- Separates labels from their backing paper: the paper turns sharply back, and the stiffer label goes straight on to a pad.
- Datum: the exit face of a print mechanism. Two lugs stand out 8 mm from it, each 8 mm wide, centred 28 mm either side of the web's middle. Each is tapped M3 from above, 4 mm from the exit face and 6.5 mm deep.
- The web is 44 mm wide and travels 3 mm above the lugs' tops.
- The waiting pad's side is 16 mm from the exit face, its underside 1 mm above the web.
- The paper leaves backwards, about 36° below the web, pulled with up to 11 N.
- Adhesive, paper dust, constant rubbing.
- 60 a year.

Rubbing paper and glue call for a smooth, rustproof edge, so the plate is 304 stainless. At 3 mm thick it brings its top level with the web.

It is 14 mm long, which ends 2 mm short of the pad: close enough for the label to bridge. At 64 mm wide it reaches both lugs. The two M3 holes lie 28 mm out, so the screw heads clear the web's edge by 3 mm.

The working edge is ground underneath at 25° and keeps a land of 0.5 mm. The paper leaves at 36°, steeper than the bevel, so it touches only the edge. Tumbling rounds the land so that it does not cut the paper.

The pull is small. Paper turned by 144° presses with about 21 N. Only the lugs hold the plate, so it bends between the screws, 56 mm apart. Even if all of the 21 N pressed down midway, that is 21 × 56 / 4 = 294 N·mm. The flat part behind the bevel, 8.6 mm long, alone offers 8.6 × 3² / 6 = 13 mm³, which makes 23 MPa; 304 yields at about 200 MPa.

The model, in build123d:

```python
"""Peel plate. Bevelled underneath: the liner turns back 144 degrees round the edge, and the label goes straight on."""

import math
from dataclasses import dataclass
from build123d import *

PEEL_W, PEEL_L, PEEL_T, PEEL_LAND, PEEL_BEVEL = 64, 14, 3, 0.5, 25  # the edge lies 14 from the exit face
ENGINE_EAR = (8, 8, 8)
CLEARANCE = {3: 3.4, 4: 4.5, 5: 5.5, 6: 6.6, 8: 9, 10: 11}  # ISO 273 medium
COUNTERBORE = {3: 6.5, 4: 8, 5: 10, 6: 11}
TOP = (0, 0, 1)
BOTH = (-1, 1)


def frame(origin, z, x=None):
    return Plane(origin=origin, x_dir=x, z_dir=z).location


@dataclass
class Holes:
    """A row of like holes. Each spot lies in the mouth, its z pointing out of the metal."""

    spots: list
    d: float
    depth: float
    pitch: float = 0  # tapped
    blind: bool = False
    sink: tuple = (0, 0)  # counterbore: diameter, depth
    reamed: bool = False

    @property
    def drill_d(self):
        return self.d - 0.25 if self.reamed else math.ceil(round(10 * (self.d - self.pitch), 3)) / 10

    @property
    def drill_depth(self):
        return self.depth + self.blind * (0.5 if self.reamed else 3 * self.pitch)


def spots(face, *points):
    return [frame(point, face) for point in points]


def clear(m, where, depth, sunk=0):
    return Holes(where, CLEARANCE[m], depth, sink=(COUNTERBORE[m], sunk) if sunk else (0, 0))


PEEL_BOLTS = clear(3, spots(TOP, *((s * (PEEL_W - ENGINE_EAR[2]) / 2, ENGINE_EAR[0] / 2, PEEL_T) for s in BOTH)), PEEL_T)


def hole_cutter(row):
    """One hole of a row: counterbore, bore, and for a blind one the tap drill with its point."""
    r, core, (sink_d, sunk) = row.d / 2, row.drill_d / 2, row.sink
    outline = [(0, 0), *([(sink_d / 2, 0), (sink_d / 2, -sunk)] if sunk else []), (r, -sunk), (r, -row.depth)]
    if row.drill_depth > row.depth:
        outline += [(core, -row.depth), (core, -row.drill_depth)]
    return turned(*outline, (0, -row.drill_depth - row.blind * 0.6 * core))


def drill(*rows):
    for row in rows:
        cutter = hole_cutter(row)
        with Locations(*row.spots):
            add(cutter, mode=Mode.SUBTRACT)


def turned(*outline):
    """A body of revolution about z from (radius, z) points."""
    with BuildPart() as body:
        with BuildSketch(Plane.XZ):
            Polygon(*outline, align=None)
        revolve(axis=Axis.Z)
    return body.part


rise = PEEL_T - PEEL_LAND
with BuildPart() as plate:
    with BuildSketch(Plane.YZ):
        Polygon((0, 0), (PEEL_L - rise / math.tan(math.radians(PEEL_BEVEL)), 0), (PEEL_L, rise), (PEEL_L, PEEL_T), (0, PEEL_T), align=None)
    extrude(amount=PEEL_W / 2, both=True)
    drill(PEEL_BOLTS)

result = plate.part
```
